The batteries and electrics of a slope mower sit in a steel box at its rear. Please design the cover over them.

Take the engine body's rear face as the datum, with heights from the ground. The box's side walls are 624 mm apart over their outsides. Their top edges run level at 508 mm until about 185 mm back, then fall at 45 degrees. The rear wall's outer face is 246 mm back and its top is at 446 mm. At the front, a ledge at 506.5 mm carries a foam strip 3 mm thick, lying 6 to 18 mm back, which should be squeezed by about a third.

Two flat strips with nuts will be welded under your part, just inside the side walls, for the bolts. The machine's highest point is meant to be 510 mm. Rain and hosing must run off, and people will lean on it. 400 a year.

Water decides this shape. The lid is one sheet with a single 45 degree bend, so the top has no seam, and water runs off over the rear and the sides.

It is 624 mm wide and covers the side walls' raw edges flush. At the back it reaches 4 mm beyond the rear wall and ends level with the wall's top, so drips fall outside. That alone isn't enough for hosing: it leaves a slot of 1.3 mm over the rear wall, lapped by only 1 mm, and a jet from behind would get in to the electrics. So a self-adhesive foam strip 6 mm wide and 2 mm thick is stuck under the lid, flush with its rear edge, and the wall's top squeezes it by a third. It is 621 mm long and reaches from side wall to side wall. A strip of 12 mm would run into the flat strips welded beneath, which end 7 mm short of that edge. The foam is bought and goes on after coating, so the model below is the steel alone. At the front it starts 2 mm behind the body. With its top at 510 mm and 1.5 mm sheet, 2 mm remains over the ledge, which squeezes the 3 mm foam by a third.

Folded side flanges would have to be notched and welded at the bend. The flat strips welded beneath follow the bend in one piece, so the lid needs neither flanges nor holes. They also stiffen the sides against a leaning hand.

DC01 at 1.5 mm is laser-cut, folded once and powder coated.

The part in OpenSCAD (millimetres):

```openscad
// Box lid. x runs rearward from the machine's nose, so the body's rear face is at x = 697; z is the height from the ground.

$fn = 96;

SHEET = 1.5;
PLAY = 0.5;  // a side, where a folded or welded piece goes into another; the bolts draw it up
BODY_Y = 310;
TOP = 510;
BODY_END = 697;
BOX_END = 943;
BOX_CHAMFER = 60;
BOX_Y = BODY_Y + PLAY;
DRIP = 4;  // a foam strip 6 x 2, stuck under this edge after coating, seals it to the rear wall

// The lid's outline that far below its top: the front, the knee, and the rear, which lies below x = end of the top.
function lid_edge(drop, end) =
    let (knee = BOX_END - BOX_CHAMFER, slant = drop / sqrt(2))
    [
        [BODY_END + 2, TOP - drop],
        [knee - drop * tan(22.5), TOP - drop],
        [end - slant, TOP - (end - knee) - slant]
    ];

function arc(centre, r, from, to) =
    let (steps = $fn / 8)
    [for (k = [0:steps])
        let (a = from + (to - from) * k / steps)
        centre + r * [cos(a), sin(a)]];

// The section of the bent sheet: r is the inside radius.
module section(end, t, r) {
    outer = lid_edge(0, end);
    inner = lid_edge(t, end);
    centre = lid_edge(r + t, end)[1];
    polygon(concat(
        [outer[0]], arc(centre, r + t, 90, 45), [outer[2]],
        [inner[2]], arc(centre, r, 45, 90), [inner[0]]
    ));
}

rotate([90, 0, 0])
    linear_extrude(height = 2 * (BOX_Y + SHEET), center = true)
        section(BOX_END + DRIP, SHEET, SHEET);
```
